Under each of a drone's three inner booms a small gear motor drives a leg through a lead screw. This part is the lower half of the clamp nearest the hub, and it carries the motor. The boom is 35 x 50 mm, eight-sided with 10 x 10 mm corner chamfers, and its edges are rounded to 3 mm. Heights count down from its axis. An upper clamp half pulls on two M3 screws, 42.6 mm apart. Side plates lie against the part, 50 mm apart, each with an M3 screw at 24 mm and a 3 mm dowel at 18.5 mm, and pull it down with 350 N each in a hard landing. The motor's axis is at 41 mm. It has a 4 mm boss, two M1.6 threads 9 mm apart across the boom, and a 3 mm shaft, 10 mm long, of which the screw's 8 mm hub needs at least 5 mm. That hub thrusts back on the part, through a 0.5 mm shim, with up to 63 N. 150 a year.

Clamp and motor mount are one milled piece of 6061-T6, because the screw's axis has to stay true to the side plates. The upper part is 10 mm thick and 50 mm wide, cradles the lower half of the boom, and holds the M3 threads and the reamed dowel holes. The dowels place the plates, and the screws hold them on.

Below 29 mm only a 4 mm wall goes on down, 18 mm wide, with rounded shoulders. A 4 mm bore in it pilots the motor by its boss. With the shim, the wall leaves 5.5 mm of shaft for the screw's hub.

The hub turns right over the motor's two screws, so their heads are sunk 1.5 mm into the wall, and the shim keeps the hub off them. The hub's thrust goes into the wall and not into the gearbox.

The model, in CadQuery:

```python
"""Gear block. Its wall pilots the gear motor by its boss, and takes the thrust of the lead screw's hub."""

import cadquery as cq

CORE = {2.5: 2.05, 3: 2.5, 4: 3.3, 5: 4.2}  # tap drills
PITCH = {1.6: 0.35, 2: 0.4, 2.5: 0.45, 3: 0.5, 4: 0.7, 5: 0.8}
BOOM_W, BOOM_H, BOOM_FLAT, BOOM_R = 35, 50, 10, 3
CLAMP_THREAD = 11
POST_THREAD = 8
GEAR_W = 50
GEAR_T = 10
GEAR_SCREW = 21.3
GEAR_SIDE_Z = -24
CLAMP_GAP = 0.3  # between the clamp's two halves: it closes before the boom is crushed
GEAR_WALL = 4
GEAR_STEP = -29
GEAR_NECK = -33
GEAR_FOOT = -49.5
GEAR_FOOT_W = 18
DOWEL_D = 3
DOWEL_HOLE = 7
DOWEL_Z = -18.5
LEG_Z = -57
LEVER = 16
N20_CLEAR = 1.8
N20_SINK = (3.2, 1.5)
N20_BOSS = 4  # boss round the shaft, diameter
N20_APART = 9  # the two M1.6 threads, centre to centre
LEAD_Z = LEG_Z + LEVER
BOTH = (1, -1)
GEAR_TOP_HOLES = [((0, s * GEAR_SCREW, -CLAMP_GAP / 2), (0, 0, 1)) for s in BOTH]
GEAR_SIDE_HOLES, DOWEL_HOLES = [[((0, s * GEAR_W / 2, z), (0, s, 0)) for s in BOTH] for z in (GEAR_SIDE_Z, DOWEL_Z)]


def drill(body, holes, d, depth, point=False):
    """Drills the piece that is being built; a blind hole ends in the drill's point."""
    tip = depth + 0.3 * d if point else depth
    tool = (
        cq.Workplane("XZ")
        .polyline([(0, 0), (d / 2, 0), (d / 2, -depth), (0, -tip)])
        .close()
        .revolve(360, (0, 0), (0, 1))
        .val()
    )
    for at, out in holes:
        body = body.cut(cq.Workplane(obj=tool.moved(cq.Plane(at, normal=out).location)))
    return body


def tap(body, holes, m, depth):
    """Blind threads, drilled four pitches deeper than they are tapped."""
    body = drill(body, holes, m, depth)
    return drill(body, holes, CORE[m], depth + 4 * PITCH[m], point=True)


WALL_X = GEAR_WALL - GEAR_T / 2  # inner face of a block's wall
N20_HOLES = [((WALL_X, s * N20_APART / 2, LEAD_Z), (1, 0, 0)) for s in BOTH]  # N20 gearbox: 2 x M1.6, 9 apart


def gear_block(bore):
    """Lower half of a leg's boom clamp, with a wall for one end of the lead screw."""
    half = [
        (GEAR_W / 2, -CLAMP_GAP / 2),
        (GEAR_W / 2, GEAR_STEP),
        (GEAR_FOOT_W / 2, GEAR_NECK),
        (GEAR_FOOT_W / 2, GEAR_FOOT),
    ]
    side = cq.Workplane("YZ").workplane(offset=-GEAR_T / 2)
    boom = (
        side.rect(BOOM_W, BOOM_H)
        .extrude(GEAR_T)
        .edges("|X")
        .chamfer(BOOM_FLAT)
        .edges("|X")
        .fillet(BOOM_R)
    )
    block = (
        side.polyline(half[::-1] + [(-y, z) for y, z in half])
        .close()
        .extrude(GEAR_T)
        .edges("|X")
        .filter(lambda e: abs(e.Center().z - GEAR_NECK) < 0.01)
        .fillet(5.5)
        .cut(boom)
    )
    block = block.cut(
        cq.Workplane("XY", origin=(WALL_X, 0, GEAR_STEP - GEAR_W))
        .box(GEAR_T, GEAR_W, GEAR_W, centered=(False, True, False))
    )
    block = drill(block, [((WALL_X, 0, LEAD_Z), (1, 0, 0))], bore, GEAR_WALL)  # H7
    block = tap(block, GEAR_TOP_HOLES, 3, CLAMP_THREAD)
    block = tap(block, GEAR_SIDE_HOLES, 3, POST_THREAD)
    return drill(block, DOWEL_HOLES, DOWEL_D, DOWEL_HOLE, point=True)  # H7


block = gear_block(N20_BOSS)
block = drill(block, N20_HOLES, N20_CLEAR, GEAR_WALL)
block = drill(block, N20_HOLES, *N20_SINK)

result = block
```
